Where a motor's power cores enter the housing, a plastic hood is screwed to a flat aluminium pad. This part seals the two to IP65 and keeps the cores off the metal edge.

From the pad's front edge and centreline:
- the hood's rim covers 25 mm across and 18 mm back
- a slot for the cores, 9 mm wide and 10.5 long with 3.5 mm corners, is centred 10.75 mm back; the wall there is up to 5.5 mm thick
- two stops on the hood, 4.6 mm across, stand on the pad 8.5 mm either side and 9 mm back, and hold the gap at 1.2 mm
- four cores of 1.5 mm pass through

During assembly it is pushed up the cable, which gets its plug's housing only later, over a ferrule 8 mm across flats with 1 mm corner radii. The housing reaches 90 °C and may be oily. 50,000 a year.

Sealing the pad and lining the slot can be one piece, so nothing can be forgotten on the line. I mould it in NBR, for the oil and the 90 °C.

The flat part is 25 x 18 mm and 1.6 mm thick. At the 1.2 mm gap it is squeezed by a quarter. Two 5.2 mm holes let the hood's stops through with 0.3 mm all round, and 1.4 mm of rubber remains between each hole and the slot.

A sleeve fills the slot, 9 x 10.5 mm outside with 1 mm walls. It is 5.8 mm long, so it covers the inner edge of the wall even where that is 5.5 mm thick.

The opening is 7 x 8.5 mm. Its edge is 26.7 mm round and the ferrule's 27.1, so the rubber stretches by under 2% as it goes over. The mould parts at the flat top face.

The model, in FreeCAD:

```python
"""Hood gasket. A flat seal with a grommet that lines the slot. x runs across the pad from its centreline, y toward its back, with the pad's front edge at y = 76.5. The flat part lies on the pad at z = 0, and the sleeve points to -z."""

import FreeCAD as App
import Part
from FreeCAD import Vector

Z_REAR = 76.5
HOOD_W = 25
Z_HOOD = (71.5, 94.5)
HOOD_SCREW_Y = 8.5
Z_HOOD_SCREW = 85.5
HOOD_STOP_D = 4.6
HOOD_GASKET_T = 1.6
SLOT_W = 9
SLOT_R = 3.5
Z_SLOT = (82, 92.5)
SLEEVE_W = 7
SLEEVE_L = 5.8


def rounded_box(width, y, z, radius):
    """A box centred on x = 0, between two y and two z, with its upright edges rounded."""
    box = Part.makeBox(width, y[1] - y[0], z[1] - z[0], Vector(-width / 2, y[0], z[0]))
    return box.makeFillet(radius, [e for e in box.Edges if e.BoundBox.ZLength > 0.1])


wall = (SLOT_W - SLEEVE_W) / 2

pad = rounded_box(HOOD_W, (Z_REAR, Z_HOOD[1]), (0, HOOD_GASKET_T), 1)
for s in (1, -1):
    pad = pad.cut(Part.makeCylinder(HOOD_STOP_D / 2 + 0.3, HOOD_GASKET_T + 2,
                                    Vector(s * HOOD_SCREW_Y, Z_HOOD_SCREW, -1)))

sleeve = rounded_box(SLOT_W, Z_SLOT, (-SLEEVE_L, 0), SLOT_R)
opening = rounded_box(SLEEVE_W, (Z_SLOT[0] + wall, Z_SLOT[1] - wall),
                      (-SLEEVE_L - 1, HOOD_GASKET_T + 1), SLOT_R - wall)

result = pad.fuse(sleeve).removeSplitter().cut(opening).removeSplitter()
Part.show(result)
```
